A robot cart's base is wrapped in two thin plastic skirts that meet at the centreline and move together as a bumper. At the nose, this part ties the left skirt to its partner on the right. It also holds a magnet for a pull-off hatch.

Datum: x from the cart's rear, y left of the centreline, z from the floor.
- Left skirt: 4 mm ABS, doubly curved; its inner surface is supplied.
- Hatch opening: across the seam, 90 to each side, z about 105 to 170.
- The right-hand partner offers two flat undersides, at x 1,136, z 187 and at x 972, z 37, each with pilot holes for 4.2 tapping screws at y ±14. Screws go in from below: the upper pair through the hatch opening, the lower pair through 9 mm holes in the skirts' belly, one under each screw.
- Magnet: 10 x 3, facing forward at x 1,120, y 78, z 146.
- Pushes of up to 200 N on either skirt.
- Ten a year.

The opening cuts the seam in two, so the skirts must be joined both above and below it. The strap runs round the opening's left side and links the two joints in one piece.

It has to follow a doubly curved skirt over its whole area to be bonded there. At ten a year, printing it in PA12 gives that surface without a mould. The wall is mostly 4 to 5.5 mm, thickest where the skirt slopes in below.

At each joint a flat tongue, 18 x 48 and 4 thick, reaches across the seam under the partner's lap. Its two 4.5 mm clearance holes let the screws draw the laps together. Two screws, 28 mm apart across the seam, also keep the skirts from hinging there.

Beside the opening, a small block carries the magnet in a pocket 10.1 wide and 3 deep, open to the front where the hatch's own magnet meets it.

CAD program (CadQuery, mm):

```python
"""Nose strap left."""

import math
import cadquery as cq

CLEARANCE = 25
SIDES = (1, -1)  # left, right
BOND = 0.18  # the cart's usual adhesive line; this strap is set back and up from the skirt by a third of it
CLEAR = {3: 3.4, 4: 4.5, 5: 5.5, 6: 6.6, 8: 9}  # clearance holes
BOW = 11  # every nose is bowed by this angle to each side
SKIRT_WALL = 4
HULL = [  # z, tail, nose, half width, tail corner, nose corner, bow of the tail, which is its draft
    (21, 329, 925, 110, 22, 40, 14), (CLEARANCE, 299, 961, 160, 30, 62, 14), (29, 267, 991, 215, 42, 95, 12), (36, 227, 1016, 252, 52, 125, 8),
    (53, 173, 1053, 285, 58, 152, 4.5), (75, 137, 1083, 302, 54, 172, 3), (105, 125, 1112, 317, 42, 186, 3), (145, 141, 1138, 330, 34, 197, 4),
    (185, 156, 1157, 337, 32, 203, 4), (222, 173, 1170, 340, 32, 205, 4), (255, 189, 1163, 340, 32, 205, 4), (288, 205, 1163, 340, 32, 205, 4),
    (303, 214, 1159, 336, 32, 201, 4), (312, 224, 1150, 327, 30, 192, 4), (326, 242, 1134, 311, 26, 176, 4)]
SEAM = 0.6
HATCH_OPENING = [(1112, -20), (1150, -20), (1150, 90, 12), (1112, 90, 12)]
HATCH_MAGNET, MAGNET_X = (78, 146), 1120
STRAP_T = 4
NOSE_LAPS = [(1136, 187), (972, 37)]
LAP_SIZE, LAP_ROOT, LAP_T, LAP_SCREWS = (18, 48), 11, (4, 11), [side * 14 for side in SIDES]  # thickness of the lower and the upper


def tan(degrees):
    return math.tan(math.radians(degrees))


def outline(points):
    """A polygon; a point's third number rounds that corner."""
    face = cq.Face.makeFromWires(cq.Wire.makePolygon([cq.Vector(*p[:2]) for p in points], close=True))
    for p in points:
        if len(p) > 2 and p[2]:
            corner = min(face.Vertices(), key=lambda v: math.dist(v.toTuple()[:2], p[:2]))
            face = face.fillet2D(p[2], [corner])
    return face.outerWire()


def oblong(x0, x1, y0, y1, r=0):
    return [(x0, y0, r), (x1, y0, r), (x1, y1, r), (x0, y1, r)]


def both_sides(half):
    """An outline from its left half."""
    return half + [(p[0], -p[1], *p[2:]) for p in half[::-1] if p[1]]


def plan(tail, nose, half, tail_r, nose_r, tail_bow):
    """The cart's plan shape: straight sides, round corners and a bowed nose."""
    bow_r = 0.88 * (half / math.cos(math.radians(BOW)) - nose_r * tan(45 - BOW / 2)) / tan(BOW)
    tip = nose + bow_r * (1 / math.cos(math.radians(BOW)) - 1)
    return both_sides([(tip, 0, bow_r), (tip - half * tan(BOW), half, nose_r), (tail, half, tail_r), (tail - half * tan(tail_bow), 0, half)])


def prism(points, plane, start, end):
    return cq.Workplane(plane).workplane(offset=start).placeSketch(cq.Sketch().face(outline(points))).extrude(end - start)


def upright(points, z0, z1):
    """From an outline in x, y."""
    return prism(points, "XY", z0, z1)


def along(points, x0, x1):
    """From an outline in y, z."""
    return prism(points, "YZ", x0, x1)


def block(x0, x1, y0, y1, z0, z1, r=0):
    return upright(oblong(x0, x1, y0, y1, r), z0, z1)


def even(rows, count):
    """Rows at even steps, on curves that pass through the given ones and never overshoot them."""
    steps = [math.hypot(b[0] - a[0], max(abs(v - u) for u, v in zip(a[1:4], b[1:4]))) for a, b in zip(rows, rows[1:])]
    rates = [[(v - u) / h for u, v in zip(a, b)] for a, b, h in zip(rows, rows[1:], steps)]
    slopes = [rates[0], *([2 * p * q / (p + q) if p * q > 0 else 0 for p, q in zip(a, b)] for a, b in zip(rates, rates[1:])), rates[-1]]
    out = []
    for i in range(count):
        s, k = i * sum(steps) / (count - 1), 0
        while k < len(steps) - 1 and s > steps[k]:
            s, k = s - steps[k], k + 1
        t, h = s / steps[k], steps[k]
        out.append([(1 + 2 * t) * (1 - t) ** 2 * a + t * (1 - t) ** 2 * h * p + t * t * (3 - 2 * t) * b + t * t * (t - 1) * h * q
                    for a, b, p, q in zip(rows[k], rows[k + 1], slopes[k], slopes[k + 1])])
    return out


def lofted(levels):
    """A solid through (z, outline) levels."""
    return cq.Solid.makeLoft([outline(points).moved(cq.Location(cq.Vector(0, 0, z))) for z, points in levels])


def sculpted(rows, section, count, wall):
    """The room that a wall leaves inside a smooth solid through the rows, each (z, sizes for section)."""
    fine = [(z, section(*row)) for z, *row in even(rows, 16 * (count - 1) + 1)]
    girth = lambda points: sum(math.dist(a[:2], b[:2]) for a, b in zip(points, points[1:] + points[:1])) / 8
    up = cq.Vector(0, 0, 1)
    levels = []
    for k in range(0, len(fine), 16):
        (za, a), (zb, b) = fine[max(k - 1, 0)], fine[min(k + 1, len(fine) - 1)]
        lift = 1 if k == 0 else -1 if k == len(fine) - 1 else math.sin(math.atan2(girth(b) - girth(a), zb - za))
        z = fine[k][0] + wall * lift
        near = [(math.sqrt(max(wall ** 2 - (h - z) ** 2, 0)), points) for h, points in fine if abs(h - z) < wall + 1e-6]
        points, inner = near[len(near) // 2][1], []
        for i in range(len(points)):
            before, here, after = (cq.Vector(*points[j % len(points)][:2]) for j in (i - 1, i, i + 1))
            m, n = (way.normalized().cross(up) for way in (here - before, after - here))
            mid = (m + n).normalized()
            bulge = 1 / mid.dot(m) - 1
            reach = lambda way, cut=0: min(way.dot(cq.Vector(*q[i][:2])) - cut * q[i][2] - w for w, q in near)
            corner = (n * reach(m) - m * reach(n)).cross(up) * (1 / m.cross(n).z)
            inner.append((corner.x, corner.y, (mid.dot(corner) - reach(mid, bulge)) / bulge))
        levels.append((z, inner))
    return lofted(levels)


room = sculpted(HULL, plan, 29, SKIRT_WALL)


def inside_skirt(depth=BOND / 3):
    """The room in the skirt, drawn up from the belly and back from the nose."""
    return room.moved(cq.Location(cq.Vector(-depth, 0, depth)))


def strap(reach, laps):
    """Lines the left skirt's end within a reach. Its laps cross the seam under those of the other side."""
    half = LAP_SIZE[1] / 2
    part = reach.intersect(inside_skirt()).cut(inside_skirt(STRAP_T))
    for x, z in laps:
        root, bottom = x + LAP_ROOT, z - LAP_T[0]
        screws = (
            cq.Workplane("XY", origin=(x, 0, bottom))
            .pushPoints([(0, y) for y in LAP_SCREWS])
            .circle(CLEAR[4] / 2)
            .extrude(max(LAP_T))
        )
        part = (
            part.union(block(root, root + 30, SEAM / 2, half, z - 8, z).intersect(inside_skirt(1)))
            .union(block(x, root + 1, SEAM / 2, half, bottom, z))
            .union(upright(centred((x, 0), LAP_SIZE, r=4), bottom, z))
            .cut(screws)
        )
    return part


def centred(middle, size, grow=0, r=6):
    return oblong(middle[0] - size[0] / 2 - grow, middle[0] + size[0] / 2 + grow, middle[1] - size[1] / 2 - grow, middle[1] + size[1] / 2 + grow, r + grow)


(y, z), edge = HATCH_MAGNET, HATCH_OPENING[2][1]
reach = [(SEAM / 2, 20), (50, 20), (edge + 18, 95, 30), (edge + 18, 200, 12), (36, 206, 10), (36, 240, 8), (SEAM / 2, 240)]
holder = [(MAGNET_X - 8, y - 9, 3), (MAGNET_X - 0.1, y - 9), (MAGNET_X - 0.1, edge), (1160, edge), (1160, edge + 14), (MAGNET_X - 8, edge + 14, 3)]
magnet = cq.Workplane("YZ", origin=(MAGNET_X - 0.1, y, z)).circle(10.1 / 2).extrude(-3)

result = (
    strap(along(reach, NOSE_LAPS[1][0] + LAP_ROOT, 1200), NOSE_LAPS)
    .cut(along(oblong(-edge - 2, edge + 2, 108, 180, 10), 1080, 1200))
    .union(upright(holder, z - 9, z + 9).intersect(inside_skirt(1)))
    .cut(magnet)
)
```
